- Keeps water out where a solar cable enters its connector: both along the jacket and between this part and the housing. IP67.
- Datum: the housing's end face. A seat 12.0 mm across is sunk 2.4 mm into it; its floor opens to 9.2 mm.
- Jacket: round and smooth, anything from 5 to 7 mm.
- Beyond the end face, a ring of fingers surrounds the part: inside 10.0 mm across up to 7.3 mm out, with 6.8 mm teeth from 8.0 mm. The fingers swing in by up to 1.45 mm at their tips.
- The finger ring's base also presses toward the seat, on everything outside 10.1 mm across. This thrust may fade with the years.
- −40 to +105 °C, outdoors.
- 4,000,000 a year, two in each pair.

There are two leak paths, and I give each its own feature. The rubber is silicone, which stays elastic over the whole range from −40 to +105 °C.

At the housing, an 11.8 mm flange fills the seat. It is 2.8 mm thick in a 2.4 mm seat, so the finger ring squeezes it by 0.4 mm. Because that thrust may fade, a bead 12.7 mm across also grips the seat's wall, 0.35 mm oversize on the radius.

At the jacket, a sleeve 10.0 mm outside and 7.3 mm long fills the fingers up to their teeth. Three ribs, 5.5 mm across when free, stand in a 6.8 mm bore. A 7 mm jacket stretches them. On a 5 mm jacket the fingers must close them, and the ribs nearest the tips move most.

Compression moulding suits the shape: the tool parts at the flange's back and the sleeve's end, so no flash lies on bead or ribs.

The model, in build123d:

```python
"""Cable seal. Drawn free: the flange is thicker than its seat is deep, and its bead seals in the seat whatever the finger ring's thrust."""

from build123d import *

SEAT_L = 2.4
SEAL_R, SEAL_L, SEAL_BORE_R, FLANGE_R, BEAD_R, SEAL_SQUEEZE = 5.0, 7.3, 3.4, 5.9, 6.35, 0.4
RIBS, RIB_R = (2.8, 4.6, 6.4), 2.75


def turned(*points):
    """A solid of revolution about X through (x, radius) points, closed to the axis."""
    with BuildPart() as solid:
        with BuildSketch():
            Polygon((points[0][0], 0), *points, (points[-1][0], 0), align=None)
        revolve(axis=Axis.X)
    return solid.part


foot, bead = -SEAT_L - SEAL_SQUEEZE, -SEAT_L / 2
ribs = [point for x in RIBS for point in ((x - 0.8, SEAL_BORE_R), (x - 0.2, RIB_R), (x + 0.2, RIB_R), (x + 0.8, SEAL_BORE_R))]
with BuildPart() as seal:
    add(turned((foot, FLANGE_R), (bead - 1, FLANGE_R), (bead - 0.15, BEAD_R), (bead + 0.15, BEAD_R), (bead + 0.6, FLANGE_R),
               (0, FLANGE_R), (0, SEAL_R), (SEAL_L, SEAL_R)))
    add(turned((foot, SEAL_BORE_R + 0.4), *ribs, (SEAL_L, SEAL_BORE_R + 0.2)), mode=Mode.SUBTRACT)

result = seal.part
```
